Closes a servo's gear room and bolts the servo to its bracket. Datum: centre of the 40 × 20 mm joint face, z up.
- Case below: spigot 37.7 × 17.7 mm, corners cut 5.55 mm and rounded R5, with a seal round it. Four M2 screws at (±17.9, ±7.9) reach z = 5.6.
- Output shaft at x = -9.3: ball bearing 12.7 × 3.175 mm, top at z = 13. Above it a 0.7 mm O-ring on a 6.34 mm journal. The horn turns above z = 14.5.
- Two bushes at x = 1.2 and 9.6: 4.03 mm body 1.7 mm long, 0.3 mm flange with its lower face at z = 9.7.
- Gears fill the spigot's outline up to z = 9.6.
- Bracket under z = 0: M2.5 threads on 47.5 × 10 mm; 4.2 mm holes, 54 mm over the tabs. Each screw goes through an aluminium eyelet: 4.15 mm shank in the hole, 5.2 mm flange on top of the tab.
- Loads: 340 N sideways at the bearing, 2.45 N·m into the bracket.
- Splashes; 3,000 a year.

The cover has to hold a bearing and two bushes in line with the case below, and carry the mounting load. I mill it from 6061-T6: the outside first, then every seat from one zero after turning it over.

- The gear room follows the spigot with 0.03 mm of play and ends at z = 10, so the bush flanges stand at 9.7.
- The roof is 2.4 mm thick. Bush bores 1.8 mm deep leave 0.6 mm above them.
- The bearing seat runs up to z = 13, past the roof at 12.4. A 14 mm boss therefore surrounds it, with 0.65 mm of wall.
- The seat is 12.69 mm, a press fit. A shallow relief above it keeps the cover off the inner ring.
- The O-ring gland is 7.5 mm across, which squeezes the cord to 0.58 mm.
- Tabs are 2.5 mm thick with R0.4 blends at their roots, where the mounting load bends them.
- M2 threads run 6.4 mm deep, so the screws don't bottom.

The model, in CadQuery:

```python
"""Top cover. Heights are from the servo's base, 24 mm below the joint face."""

from math import sqrt
import cadquery as cq

case_length, case_width, case_corner = 40, 20, 1.5
upper_seam_z = 24
roof_z = 36.4
boss_z = 38.4
roof_chamfer, edge_break, lead_in = 0.7, 0.2, 0.3
blend = 0.4  # at the foot of the boss and the roots of the tabs
boss_d, boss_chamfer = 14, 0.4
dimple_d, dimple_depth, dimple_x, dimple_y = 1.6, 0.3, 17, 7.7
tab_length, tab_thickness, tab_corner = 54, 2.5, 2
mount_pitch_x, mount_pitch_y, mount_hole_d, mount_slot = 47.5, 10, 4.2, 2.8  # standard servo mount
screw_x, screw_y = 17.9, 7.9
case_screw_d = 2
case_screw_pitch = 0.4
case_tap_depth, case_drill_depth = 6.4, 7.4
spigot_x, spigot_y, spigot_cut, spigot_corner = 18.85, 8.85, 5.55, 5
spigot_play = 0.03
module_2, module_3 = 0.4, 0.5
pinion_teeth, wheel_teeth = 10, 32
output_x = -case_length / 2 + 10.7
centre_x = output_x + module_3 * (pinion_teeth + wheel_teeth) / 2
motor_x = centre_x + module_2 * (pinion_teeth + wheel_teeth) / 2
pinion_1_length = 3.1
pinion_3_length = 6.95
bush_d = 4
bush_length = 2
flange = 0.3
shim_thickness = 0.1
shim_float = 0.05
end_float = 0.1
deck_z = 23.1
gear_1_z = deck_z + flange
shim_z = gear_1_z + pinion_1_length + shim_float
gear_3_z = shim_z + shim_thickness
gear_3_top_z = gear_3_z + pinion_3_length
gear_ceiling_z = gear_3_top_z + end_float + flange
bush_seat_depth = bush_length - flange
top_seat_depth = bush_seat_depth + end_float
upper_bearing_outside = 12.7
bearing_press = 0.01
upper_seat_z = 37
ring_relief_d, ring_relief = 11.4, 0.1  # the cover touches the outer ring only
upper_seat_d = upper_bearing_outside - bearing_press
gland_d = 7.5
gland_z = 37.9
lip_d = 6.5
screw_places = [(sx * screw_x, sy * screw_y) for sx in (-1, 1) for sy in (-1, 1)]
dimple_places = [(sx * dimple_x, dimple_y) for sx in (-1, 1)]


def level(z):
    return cq.Workplane("XY", origin=(0, 0, z))


def rounded_block(length, width, corner, z, height):
    return (
        level(z)
        .box(length, width, height, centered=(True, True, False))
        .edges("|Z")
        .fillet(corner)
    )


def octagon(z, height, grow=0):
    """The spigot's outline, grown all round."""
    return (
        level(z)
        .box(2 * (spigot_x + grow), 2 * (spigot_y + grow), height, centered=(True, True, False))
        .edges("|Z")
        .chamfer(spigot_cut + grow * (2 - sqrt(2)))
        .edges("|Z")
        .fillet(spigot_corner + grow)
    )


def bore(x, d, size, steps):
    """A stepped bore up from the gear room's ceiling, chamfered at its mouth; steps are (diameter, top)."""
    points = [(0, gear_ceiling_z), (d / 2 + size, gear_ceiling_z)]
    z = gear_ceiling_z + size
    for step_d, top in steps:
        points += [(step_d / 2, z), (step_d / 2, top)]
        z = top
    points.append((0, z))
    return (
        cq.Workplane("XZ", origin=(x, 0, 0))
        .polyline(points)
        .close()
        .revolve(360, (0, 0, 0), (0, 1, 0))
    )


def flat_ring(z):
    """Takes the edges at one height that lie within the case's outline."""
    x, y = case_length / 2 + blend / 2, case_width / 2 + blend / 2
    return cq.selectors.BoxSelector((-x, -y, z - 0.1), (x, y, z + 0.1), boundingbox=True)


tab_top_z = upper_seam_z + tab_thickness

# The body, blended into a foot that the tabs grow from
foot_grow = 1.5 * blend
cover = (
    rounded_block(
        case_length + 2 * foot_grow,
        case_width + 2 * foot_grow,
        case_corner + foot_grow,
        upper_seam_z,
        tab_thickness,
    )
    .union(rounded_block(case_length, case_width, case_corner, tab_top_z, roof_z - tab_top_z))
    .edges(flat_ring(tab_top_z))
    .fillet(blend)
    .faces(">Z")
    .edges()
    .chamfer(roof_chamfer)
    .intersect(cq.Workplane("XY").box(tab_length, case_width, roof_z, centered=(True, True, False)))
)
cover = (
    cover.union(level(roof_z).center(output_x, 0).circle(boss_d / 2).extrude(boss_z - roof_z))
    .edges(cq.selectors.NearestToPointSelector((output_x, 0, roof_z)))
    .fillet(blend)
    .faces(">Z")
    .edges()
    .chamfer(boss_chamfer)
    .cut(level(roof_z).pushPoints(dimple_places).circle(dimple_d / 2).extrude(-dimple_depth))
)

# Mounting tabs, their holes open to the ends
tabs = (
    rounded_block(tab_length, case_width, tab_corner, upper_seam_z, tab_thickness)
    .faces(">Z")
    .edges()
    .chamfer(edge_break)
)
mount_holes = (
    level(upper_seam_z)
    .rarray(mount_pitch_x, mount_pitch_y, 2, 2)
    .circle(mount_hole_d / 2)
    .extrude(tab_thickness)
)
mount_slots = (
    level(upper_seam_z)
    .rarray(tab_length, mount_pitch_y, 2, 2)
    .rect(tab_length - mount_pitch_x, mount_slot)
    .extrude(tab_thickness)
)
cover = cover.union(tabs).cut(mount_holes.union(mount_slots))

# Gear room, with a lead-in for the spigot
cover = (
    cover.cut(octagon(upper_seam_z, gear_ceiling_z - upper_seam_z, spigot_play))
    .edges(flat_ring(upper_seam_z))
    .chamfer(edge_break)
)
for x in (centre_x, motor_x):
    cover = cover.cut(bore(x, bush_d, edge_break, [(bush_d, gear_ceiling_z + top_seat_depth)]))

# Bearing seat, O-ring gland and lip
cover = cover.cut(
    bore(
        output_x,
        upper_seat_d,
        lead_in,
        [
            (upper_seat_d, upper_seat_z),
            (ring_relief_d, upper_seat_z + ring_relief),
            (gland_d, gland_z),
            (lip_d, boss_z),
        ],
    )
)

# Tapped holes for the case screws
screw_holes = level(upper_seam_z).pushPoints(screw_places)
cover = cover.cut(screw_holes.circle(case_screw_d / 2).extrude(case_tap_depth)).cut(
    level(upper_seam_z)
    .pushPoints(screw_places)
    .circle((case_screw_d - case_screw_pitch) / 2)
    .extrude(case_drill_depth)
)

result = cover
```
